Two flat arms, 6 mm thick and 32 mm wide, hold a cable roller 300 mm ahead of their pivot on a van-mounted reel. A crossbar has to keep them parallel, 130 mm ahead of the pivot, where their inner faces are 288 mm apart and each has a 6.6 mm hole. The cable can pull the roller sideways with about 100 N. It passes some 35 mm above the bar, and both get wet. A plastic sleeve will be pressed on each end of the bar. Yearly need is 120.

A side pull of 100 N acts 300 mm ahead of the pivot, which can't be counted on to hold the arms square. It tries to fold the frame with 30 Nm, or 15 Nm at each end of the bar. The joint between bar and arm decides, not the bar's strength.

I make it a 28 mm round bar with flat ends. One M6 screw at 6 kN presses the 27 mm end face on the arm, and that joint opens only at about 21 Nm. A single screw is thus enough at each end, and the bar stays inside the arm's 32 mm width.

Round stock needs only facing to 288 mm, a 0.5 mm chamfer and an M6 thread 13 mm deep in each end. The chamfer also leads the sleeves on. Aluminium keeps the arm light to lift by hand, and anodising protects it from the wet cable.

The part in CadQuery (millimetres):

```python
"""Guide tie."""

import cadquery as cq

PITCH = {1.6: 0.35, 2: 0.4, 2.5: 0.45, 3: 0.5, 4: 0.7, 5: 0.8, 6: 1.0, 8: 1.25}  # ISO 261, coarse
GUIDE_X = 144
GUIDE_TIE_D = 28


def tapped(body, face, size, depth):
    """A blind thread, with the core hole running on under it."""
    return (
        body.faces(face)
        .workplane(origin=(0, 0, 0))
        .cboreHole(size - PITCH[size], size, depth, depth + 2 * PITCH[size])
    )


d = GUIDE_TIE_D
length = 2 * GUIDE_X
thread = 6
depth = 13

result = cq.Workplane("XY").circle(d / 2).extrude(length / 2, both=True).faces("|Z").edges().chamfer(0.5)
for face in (">Z", "<Z"):
    result = tapped(result, face, thread, depth)
```
